- A measuring carriage climbs a column on two of these; 200 are needed a year.
- Column: two aluminium end plates, inner faces 312 mm apart. Each has a blind seat for the rod, 16 mm in diameter and 10 mm deep.
- Behind the lower seat is a 6.6 mm hole through 3.5 mm of metal; behind the upper one a 4.5 mm hole through 13.5 mm. The rods also tie the plates together.
- Running on the rod: a 16 mm linear ball bush, 68 mm long, and below it a plain polymer sleeve. A rubber buffer grips each end.
- Travel 210 mm at 500 mm/min.
- The rods stand 80 mm apart. The measuring force, 1.5 N, acts parallel to the line that joins them, 114 mm in front of it. Run-out is a difference of readings, to 0.001 mm.
- If the lift runs into its upper stop it pushes with up to 1,800 N, shared by two rods.
- Enclosed and greased yearly.

Balls running on soft bar would wear tracks in it, so the rod is bought as hardened, ground 16 mm shaft. It is only sawn to length, faced and tapped. The hard layer is at the surface, and the threads go into the soft core.

- **Length:** 332 mm, the 312 mm between the plates plus 10 mm in each seat.
- **Stiffness:** the measuring force twists the carriage and puts 1.5 × 114/80 = 2.1 N on each rod. Simply supported, a rod bends by 2.1 × 312³/(48 × 210,000 × 3,217) = 0.002 mm at mid-length; what is constant drops out of a run-out.
- **End threads:** M6, 15 mm deep, at the foot and M4, 13 mm deep, at the head, to suit the plates' holes. They make the rods tie bars between the plates. At the upper stop each carries up to 900 N, and the M4 screw's 8.8 mm² stress area then sees 102 N/mm².
- **Ends:** chamfered 0.5 mm, so that the rod enters bush and buffers without cutting them.

The model, in CadQuery:

```python
"""Guide rod."""

import cadquery as cq

PITCH = {3: 0.5, 4: 0.7, 5: 0.8, 6: 1, 8: 1.25}
TAP_DRILL = {3: 2.5, 4: 3.3, 5: 4.2, 6: 5, 8: 6.8}
EDGE = 0.5
COLUMN_H = 352
END_PLATE_T = 20
ROD_D, ROD_SEAT, ROD_THREADS = 16, 10, [(6, 15), (4, 13)]  # threads: size and depth, foot then head
ROD_L = COLUMN_H - 2 * (END_PLATE_T - ROD_SEAT)


def tap_blind(body, face, size, depth):
    """A thread, with its core hole two pitches deeper."""
    body = body.faces(face).workplane().hole(TAP_DRILL[size], depth + 2 * PITCH[size])
    return body.faces(face).workplane().hole(size, depth)


rod = cq.Workplane("XY").circle(ROD_D / 2).extrude(ROD_L).edges("%CIRCLE").chamfer(EDGE)
rod = tap_blind(rod, "<Z", *ROD_THREADS[0])
rod = tap_blind(rod, ">Z", *ROD_THREADS[1])

result = rod
```
